- Horizontal member of a fence panel round a robot.
- It runs between two upright tubes, 30 mm square with a 1.5 mm wall. Their facing sides are 1,040 mm apart, and both ends are welded to them.
- Wire mesh, 2 mm wires at 25 mm pitch, is welded across one face of uprights and horizontals alike. These faces must lie in one plane.
- On one panel a thin sheet fills the space between two horizontals and is welded to their facing sides.
- Worst load: a person pushes with 500 N at mid length, square to the panel.
- Painted, indoors. 3,000 a year.

A push at mid length bends the member like a beam. Taken as freely supported, the moment is 500 × 1.04 / 4 = 130 N m.

Square tube of 30 x 1.5 mm has a section modulus of about 1,460 mm³, so the stress is 89 MPa and the middle gives by about 2.5 mm. Both are comfortable for S235, and the welded ends only improve them.

The 30 mm side is also what the mesh asks for. It makes the faces flush with the uprights, so the mesh lies flat everywhere. The 1.5 mm wall matches the uprights, so both sides of the weld heat alike.

Each piece is sawn square to 1,040 mm from stock tube. It needs no holes, and its ends are closed by the uprights and the weld, so they aren't deburred further.

The model, in FreeCAD:

```python
"""Standard rail."""

import FreeCAD as App
import Part
from FreeCAD import Vector

FENCE_X = (-1800, -600, 580, 1430)
FENCE_Y = 2245
REAR_POST_Y = 590
LIGHT_POST = (80, 3)
PANEL_TUBE = (30, 1.5)
BAYS = {"standard": 2 * REAR_POST_Y - LIGHT_POST[0], "short": FENCE_X[3] - FENCE_X[2] - LIGHT_POST[0], "wide": FENCE_Y - REAR_POST_Y - LIGHT_POST[0]}


def rail_length(bay):
    return BAYS[bay] - 2 * PANEL_TUBE[0]


def rounded_bar(side, radius, length):
    bar = Part.makeBox(side, side, length, Vector(-side / 2, -side / 2, 0))
    corners = [e for e in bar.Edges if abs(e.CenterOfMass.z - length / 2) < 1e-6]
    return bar.makeFillet(radius, corners)


size = PANEL_TUBE
length = rail_length("standard")

side, wall = size
outer = rounded_bar(side, 2 * wall, length)
inner = rounded_bar(side - 2 * wall, wall, length)

result = outer.cut(inner)
Part.show(result)
```
